To set a robot's base axis to zero, a sprung gauge pin on the turning column drops into a notch on the fixed base. We need the piece that carries the gauge. It must return to the same place if it is ever taken off.

Datum: the turning axis and the underside of the 3 mm turntable cover, against which the piece lies. The gauge has an M8 thread, 237 behind the axis. The column, above the cover, offers M6 threads 88 behind the axis and 80 to each side, and can be drilled for more. A conduit clamp also hangs here on two M6 screws, 131 and 187 behind the axis.

Stay clear of a gear case of 190 diameter round the axis and of screw heads 15 below the cover. The cover's flat underside ends at radius 244. The probe presses with about 10 N. 1,500 a year.

Position matters here and load hardly does. I use 8 mm S235 plate, laser cut, then drilled and tapped in one jig, and zinc plated. The dowel hole is reamed and the dowel slot milled after plating: 5 to 8 µm of zinc on the wall would close them by 10 to 16 µm, and the whole tolerance of a 6 H7 hole is 12. Eight millimetres gives the gauge a full M8 thread and stays 7 mm above the screw heads.

Two M6 screws hold the arm, but 6.6 mm holes cannot locate it. Two 6 mm dowels in the column do that, 124 mm apart and 92 behind the axis. One fits a reamed hole and places the arm; the other stands in a slot, 6.02 mm wide and 7 long, that points at the hole and only keeps the arm from turning. With two round holes an arm might not go on: an H7 hole leaves an m6 dowel 0.008 mm of play at most, while the spacing in the arm and in the column can easily differ by 0.05 mm.

The plate tapers from 182 mm wide at the column to 18 at the tip. Even if it were 18 wide all along, 10 N at 145 mm would bend it by only 0.06 mm, and downward, which does not shift the zero. An arc of radius 98 clears the gear case by 3 mm. The tip ends at 243.8, just inside the cover's bend. Two more 6.6 mm holes pass the clamp's screws.

The model, in CadQuery:

```python
"""Gauge arm. Z is the turning axis, counted up from the floor under the robot: the cover's underside is at z = 385. Behind the axis is -X."""

import cadquery as cq

CLEARANCE = {6: 6.6}
CONDUIT_CLAMP_SPAN = 56  # between its screws
GAUGE_THREAD = 8
COLUMN_FOOT = 388
LOOP_R = 159
A1_GAUGE_R = 237
COVER_SHEET = 3
COVER_EYE = 196
COVER_UNDER = COLUMN_FOOT - COVER_SHEET
GAUGE_ARM, GAUGE_ARM_SIDE = 8, [(-243.8, 9), (-100, 91), (-78, 91)]
GAUGE_ARM_HOLES = [
    (-88, -80),
    (-88, 80),
    (-LOOP_R + CONDUIT_CLAMP_SPAN / 2, 0),
    (-LOOP_R - CONDUIT_CLAMP_SPAN / 2, 0),
]
DOWEL = 6
DOWEL_ROOM, SLIP = 1, 0.02  # the second dowel's room along its slot, and the slot's width over 6
GAUGE_DOWELS = [(-92, -62), (-92, 62)]  # the first dowel places the arm; the second only keeps it from turning

blank = (
    cq.Workplane("XY", origin=(0, 0, COVER_UNDER - GAUGE_ARM))
    .polyline([*GAUGE_ARM_SIDE, *[(x, -y) for x, y in GAUGE_ARM_SIDE[::-1]]])
    .close()
    .extrude(GAUGE_ARM)
)
eye = (
    cq.Workplane("XY", origin=(0, 0, COVER_UNDER - GAUGE_ARM - 1))
    .circle(COVER_EYE / 2)
    .extrude(GAUGE_ARM + 2)
)

arm = (
    blank.cut(eye)
    .edges("|Z")
    .fillet(4)
    .faces(">Z")
    .workplane(origin=(0, 0, COVER_UNDER))
    .tag("top")
    .pushPoints(GAUGE_DOWELS[1:])
    .slot2D(DOWEL_ROOM + DOWEL + SLIP, DOWEL + SLIP, 90)
    .cutThruAll()
    .workplaneFromTagged("top")
    .pushPoints(GAUGE_ARM_HOLES)
    .hole(CLEARANCE[6])
    .workplaneFromTagged("top")
    .pushPoints(GAUGE_DOWELS[:1])
    .hole(DOWEL)
    .workplaneFromTagged("top")
    .pushPoints([(-A1_GAUGE_R, 0)])
    .hole(GAUGE_THREAD)
)

result = arm
```
